This is one of two side members of a roller conveyor, 1,605 mm long, which carries up to three 25 kg cartons in a row. Measure from its infeed end and from the roller axes' height.
- Fifteen rollers with sprung Ø12 axles at 155 to 1,555 mm, every 100; the axle ends reach 10 mm past the member's inner face.
- A driven roller at 55 mm, whose Ø12 shaft runs right through to a flange bearing on the outside, with two M6 screws 48 mm apart.
- Two legs, whose caps lie 60 mm below the axes, with M6 screws at 181, 289, 1,433 and 1,541 mm.
- A carton guide on top, with M6 screws at 70, 550, 1,030 and 1,510 mm. The top must stay under the rollers' upper edge, 25 mm above the axes.
- Two sensor brackets outside at 1,015 and 1,375 mm, each with M6 screws 35 and 5 mm below the axes.

200 a year, for indoor use.

Every side of this member carries something, so I want four flat faces. A rolled hollow section, 80 x 40 x 3 mm in S235, has them, and also shuts the axle ends in. It fills the 60 mm down to the legs and ends 20 mm above the axes, 5 mm under the rollers' top.

Strength is no issue. Half of three cartons, 368 N spread over the 1,252 mm between the legs, bends it with about 4 MPa.

The tube is sawn to length and drilled in a jig, which holds the roller pitch without measuring. The fifteen axle holes are Ø12.2 and go through the inner wall only; the sprung axles snap in. At the driven roller a Ø16 hole passes both walls and leaves 2 mm round the shaft, whose place the flange bearing sets.

A 3 mm wall is too thin for M6 threads that are used again. So all screw holes are Ø9 and take flush rivet nuts, fitted after powder coating.

The model, in CadQuery:

```python
"""Far rail, along z from its infeed end. The origin is the middle of the section, 20 mm below the roller axes; y points up, and the rollers lie on the -x side.
The constants have zeros of their own: the infeed end is at -2425 along the rail, and heights count from the floor, with the axes at 540."""

import cadquery as cq

RIVET_NUT = {6: (9, 11, 7), 8: (11, 16, 9)}  # hole, length as set, thread
ROLLER_Z = 540
ROLLER_PITCH = 100
ROLLERS = 16
LAST_ROLLER_X = -870
ROLLER_X = [LAST_ROLLER_X - ROLLER_PITCH * k for k in range(ROLLERS)]
DRIVE_X = ROLLER_X[-1]
AXLE_D = 12
SIDE_RAIL_X = (-2425, -820)
SIDE_RAIL_Z = 480
SIDE_RAIL = (40, 80)
SIDE_RAIL_WALL = 3
GUIDE_X = (-2425, -845)
GUIDE_SCREWS = (4, 480)
LEG_X = (-2190, -938)
LEG_CAP_SCREWS = 108
BLOCK_SCREWS = 48
EYE_X = (-1050, -1410)


def drill(plane, offset, places, diameter, depth):
    """Cylinders for holes that start on the offset plane."""
    return (
        cq.Workplane(plane)
        .workplane(offset=offset)
        .pushPoints(places)
        .circle(diameter / 2)
        .extrude(depth)
    )


def box_tube(width, height, wall, length):
    """Rolled hollow section along +z."""
    outside = cq.Workplane("XY").rect(width, height).extrude(length).edges("|Z").fillet(2 * wall)
    inside = (
        cq.Workplane("XY")
        .rect(width - 2 * wall, height - 2 * wall)
        .extrude(length)
        .edges("|Z")
        .fillet(wall)
    )
    return outside.cut(inside)


RAIL_L = SIDE_RAIL_X[1] - SIDE_RAIL_X[0]


def guide_screws():
    count, pitch = GUIDE_SCREWS
    return [sum(GUIDE_X) / 2 + pitch * (k - (count - 1) / 2) for k in range(count)]


def leg_cap_screws():
    return [x + side * LEG_CAP_SCREWS / 2 for x in LEG_X for side in (-1, 1)]


def block_screws():
    return [(DRIVE_X + side * BLOCK_SCREWS / 2, ROLLER_Z) for side in (-1, 1)]


def eye_screws():
    return [(x, z) for x in EYE_X for z in (505, 535)]


outer_screws = block_screws() + eye_screws()
top_screws = guide_screws()

(wide, high), wall_t, start = SIDE_RAIL, SIDE_RAIL_WALL, SIDE_RAIL_X[0]


def on(x, z):
    """Place on a side wall, in the YZ plane."""
    return (z - SIDE_RAIL_Z - high / 2, x - start)


result = (
    box_tube(wide, high, wall_t, RAIL_L)
    .cut(drill("YZ", -wide / 2, [on(x, ROLLER_Z) for x in ROLLER_X[:-1]], AXLE_D + 0.2, wall_t))
    .cut(drill("YZ", -wide / 2, [on(DRIVE_X, ROLLER_Z)], AXLE_D + 4, wide))
    .cut(drill("YZ", wide / 2, [on(x, z) for x, z in outer_screws], RIVET_NUT[6][0], -wall_t))
    .cut(drill("XZ", -high / 2, [(0, x - start) for x in top_screws], RIVET_NUT[6][0], wall_t))
    .cut(drill("XZ", high / 2, [(0, x - start) for x in leg_cap_screws()], RIVET_NUT[6][0], -wall_t))
)
```
